One wheel in a servo's gear train takes 0.17 N m at stall from a 10-tooth, module 0.3 steel pinion on an axis 7.05 mm away, at a ratio of 3.7, and passes it to the pinion it sits on. That pinion ends in ten module 0.4 teeth, cut down to 4.3 mm across with 3.3 mm at their roots, standing up from a shoulder at height 0; its end is to be spread over the wheel from 1.3 mm up. The next gear turns below, its upper face at -0.45 mm, and its 5.7 mm neck rises past the wheel on an axis 8.8 mm away, while the fixed parts above it start at 1.55 mm; it all runs in grease, 50,000 a year.

The tooth force is 0.17 N m / 5.55 mm, about 30 N, on teeth of module 0.3. I estimate 420 MPa at their roots, too much for free-cutting brass, so the wheel is a disc of tempered 42CrMo4 that needs no heat treatment after cutting.

The ratio gives 37 teeth. They are shifted inward by 0.4 module to suit a pinion shifted outward, and the tip circle comes to 11.46 mm. That passes the neighbouring neck with 0.2 mm of air.

The whole 1.3 mm thickness is tooth face; a hub would only use up height. The centre is broached with ten notches, 0.06 mm smaller across than the pinion's cut-down teeth, so they bite as the wheel is pressed on. A chamfer at one mouth of the hole leads them in. The blank stays a plain disc, which is broached and then hobbed.

The part in FreeCAD (millimetres):

```python
"""Third wheel, drawn upside down: the chamfered face at z = 1.3 goes on the pinion's shoulder, and the pinion's end is spread over the face at z = 0."""

import math
import FreeCAD as App
import Part
from FreeCAD import Vector

MESH_3 = (0.3, 10, 37, 0.04)
MESH_4 = (0.4, 10, 34, 0.04)  # both meshes run until their axes stand 0.06 too close; the moulds of the plastic case that holds the axes are gauged to 0.02
PINION_SHIFT, PRESSURE_ANGLE = 0.4, 20
TIP_CUT = 0.15  # in modules: the pinions' teeth are shortened to a land of about half a module
PINION_BACKLASH = 0.01  # the wheel takes the rest
WHEEL_3_H = 1.3
STUB_3 = 4.3
STUB_PRESS = 0.06
GEAR_LEAD_IN = 0.2


def tip_diameter(module, teeth, shift, backlash):
    return module * (teeth + 2 + 2 * shift - 2 * TIP_CUT * (shift > 0))


def wheel_of(mesh):
    return mesh[0], mesh[2], -PINION_SHIFT, mesh[3] - PINION_BACKLASH


def pinion_of(mesh):
    return mesh[0], mesh[1], PINION_SHIFT, PINION_BACKLASH


def gear_outline(module, teeth, shift, backlash):
    """Involute spur teeth, with one tooth on +x."""
    pressure = math.radians(PRESSURE_ANGLE)
    pitch_r = module * teeth / 2
    base_r, root_r = pitch_r * math.cos(pressure), pitch_r - module * (1.25 - shift)
    tip_r = tip_diameter(module, teeth, shift, backlash) / 2
    thickness = module * (math.pi / 2 + 2 * shift * math.tan(pressure)) - backlash

    def half_angle(r):
        roll = math.acos(min(base_r / r, 1))
        return thickness / (2 * pitch_r) + math.tan(pressure) - pressure - math.tan(roll) + roll

    def at(r, turn):
        return Vector(r * math.cos(turn), r * math.sin(turn), 0)

    start_r, step = max(base_r, root_r), 2 * math.pi / teeth
    radii = (start_r, (start_r + tip_r) / 2, tip_r)

    def flank(side):
        edges = [Part.Arc(*[at(r, side * half_angle(r)) for r in radii]).toShape()]
        if start_r > root_r:
            edges = [Part.LineSegment(*[at(r, side * half_angle(r)) for r in (root_r, start_r)]).toShape()] + edges
        return edges

    tip = Part.Arc(*[at(tip_r, k * half_angle(tip_r)) for k in (-1, 0, 1)]).toShape()
    root = Part.Arc(at(root_r, half_angle(root_r)), at(root_r, step / 2), at(root_r, step - half_angle(root_r))).toShape()
    tooth = flank(-1) + [tip] + flank(1)[::-1] + [root]
    return Part.Face(Part.Wire([edge.rotated(Vector(0, 0, 0), Vector(0, 0, 1), 360 * k / teeth) for k in range(teeth) for edge in tooth]))


def serration_points(mesh, stub_d):
    """Corners of the toothed hole that grips a pinion's cut-down teeth."""
    module, teeth, shift, _ = pinion_of(mesh)
    outer_r, inner_r = (stub_d - STUB_PRESS) / 2, serration_pilot(mesh) / 2
    half = module * (math.pi / 2 + 2 * shift * math.tan(math.radians(PRESSURE_ANGLE))) / (module * teeth)
    corners = [(inner_r, -1.08 * half), (outer_r, -0.9 * half), (outer_r, 0), (outer_r, 0.9 * half), (inner_r, 1.08 * half)]
    return [Vector(r * math.cos(k * 2 * math.pi / teeth + a), r * math.sin(k * 2 * math.pi / teeth + a), 0) for k in range(teeth) for r, a in corners]


def serration_pilot(mesh):
    module, teeth, shift, _ = pinion_of(mesh)
    return math.ceil(module * (teeth - 2.5 + 2 * shift) * 10 + 0.5) / 10


def lead_in(d, z, way, size=0.2):
    """The chamfer at the mouth of a hole that runs up (way 1) or down (-1) from z."""
    return Part.makeCone(d / 2 + size, d / 2, size, Vector(0, 0, z), Vector(0, 0, way))


mesh = MESH_3
height = WHEEL_3_H
pinion_mesh = MESH_4
stub_d = STUB_3

wheel = gear_outline(*wheel_of(mesh)).extrude(Vector(0, 0, height))
points = serration_points(pinion_mesh, stub_d)
serration = Part.Face(Part.makePolygon(points + points[:1])).extrude(Vector(0, 0, height))
wheel = wheel.cut(serration)
wheel = wheel.cut(lead_in(serration_pilot(pinion_mesh), height, -1, GEAR_LEAD_IN))

result = wheel
Part.show(result)
```
